- Joins a cleaning robot's trailing squeegee to an upright king pin and lets it swing 25° each way.
- Datum: king pin axis; z = 0 is 2 mm above the pin's lower washer. y points rearward.
- King pin 24.85 mm; its upper shoulder at z 155. Two bushes: 28 outside, 16.5 long, flange 35 × 1.5.
- Swing stops: fixed 18 mm pins at x ±43, y 26, reaching down to z 141.
- Lifting arm: cheeks 26 apart inside, 38 outside, on a 10 mm pin at y 37, z 18. It rolls 2° on a spherical bearing, 19 × 6.
- Cross bar for two links: 20 mm seat at y 37, z 66.
- Actuator: eye 20 wide, 10 mm pin at y 37, z 114; 2,400 N at peak.
- A snag at 1,600 N pulls 3,770 N rearward at the arm and pushes 2,170 N forward at the bar.
- Wet. 300 a year.

Three cross bores must stay square to one long upright bore, so I mill the yoke from a single aluminium block; a weldment would have to be machined afterwards anyway. At 300 a year no casting tool is needed.

The block is 38 wide, which matches the arm's cheeks and meets the stop pins at 25°. It is 153 high: with two flanges of 1.5 that leaves 1 mm of play on the king pin. The upright bore is 26 through, opened to 28 for the bushes.

Below, the sides are cut back to a tongue 25 wide. That gives 0.5 a side inside the cheeks, which is what allows the 2° of roll. The bearing's seat is bored from one side to a shoulder. A snag presses there with 3,770 / (19 × 6) = 33 MPa, far below yield.

Above, a slot 22 wide and 62 deep forms a fork for the actuator's eye, with two 8 mm cheeks. Its corners have a 7.5 mm radius, for a stout cutter.

The part in build123d (millimetres):

```python
"""Yoke."""

from build123d import *

SIDES = (1, -1)  # the robot's left, then its right
UP = (0, 0, 1)
DOWN = (0, 0, -1)
LEFT = (1, 0, 0)
DOWEL_PRESS = 0.03
HEIGHT = 1035
CLEVIS_D, CLEVIS_W, FORK_GAP = 10, 38, 22
KING_D = 25
KING_BUSH_D = 28
YOKE_H = 153
YOKE_FRONT = -20
YOKE_REAR = 53
YOKE_TONGUE = 25
YOKE_BUSH_SEAT = 16
YOKE_PIN_Y, YOKE_PIN_Z, YOKE_REBATE, YOKE_SLOT, YOKE_CUT_Y, YOKE_CUT_R = 37, (18, 114), 40, 62, 20, 7.5
SWIVEL_D = 19
SWIVEL_W = 6
SWIVEL_BALL = 16
TRAIL_GAP = 48
LINK_BAR_SEAT = 20
ON_FLOOR = (Align.CENTER, Align.CENTER, Align.MIN)


def at(point, way=UP, x=None):
    """A place whose z points along `way`."""
    return Location(Plane(point, x_dir=x or ((0, 0, 1) if abs(way[0]) > 0.5 else (1, 0, 0)), z_dir=way))


def both(x, *ys):
    """Points on the left and on the right."""
    return [(side * x, y) for side in SIDES for y in ys]


def holes(d, points, plane=Plane.XY):
    """Through holes in the part that is being built. A tapped hole has its thread's major diameter."""
    with Locations(*(plane.location * Pos(*p) for p in points)):
        Cylinder(d / 2, 2 * HEIGHT, mode=Mode.SUBTRACT)


SWIVEL_SEAT = SWIVEL_D - DOWEL_PRESS

depth = YOKE_REAR - YOKE_FRONT
with BuildPart() as yoke:
    with Locations((0, YOKE_FRONT, 0)):
        Box(CLEVIS_W, depth, YOKE_H, align=(Align.CENTER, Align.MIN, Align.MIN))
    holes(KING_D + 1, [(0, 0)])
    for z, way in ((0, DOWN), (YOKE_H, UP)):
        with Locations(at((0, 0, z), way)):
            Hole(KING_BUSH_D / 2, YOKE_BUSH_SEAT)
    with BuildSketch(Plane.XY.offset(YOKE_H)):  # fork for the actuator
        with Locations((0, YOKE_CUT_Y)):
            RectangleRounded(FORK_GAP, depth, YOKE_CUT_R, align=(Align.CENTER, Align.MIN))
    extrude(amount=-YOKE_SLOT, mode=Mode.SUBTRACT)
    with BuildSketch():  # tongue between the arm's cheeks
        with Locations(*both(YOKE_TONGUE / 2 + FORK_GAP / 2, YOKE_CUT_Y - 5)):
            RectangleRounded(FORK_GAP, depth, YOKE_CUT_R, align=(Align.CENTER, Align.MIN))
    extrude(amount=YOKE_REBATE, mode=Mode.SUBTRACT)
    holes(SWIVEL_BALL, [(YOKE_PIN_Y, YOKE_PIN_Z[0])], Plane.YZ)
    with Locations(at((-SWIVEL_W / 2, YOKE_PIN_Y, YOKE_PIN_Z[0]), LEFT)):  # seat of the spherical bearing
        Cylinder(SWIVEL_SEAT / 2, CLEVIS_W, align=ON_FLOOR, mode=Mode.SUBTRACT)
    holes(LINK_BAR_SEAT - DOWEL_PRESS, [(YOKE_PIN_Y, YOKE_PIN_Z[0] + TRAIL_GAP)], Plane.YZ)
    holes(CLEVIS_D + 0.1, [(YOKE_PIN_Y, YOKE_PIN_Z[1])], Plane.YZ)

result = yoke.part
```
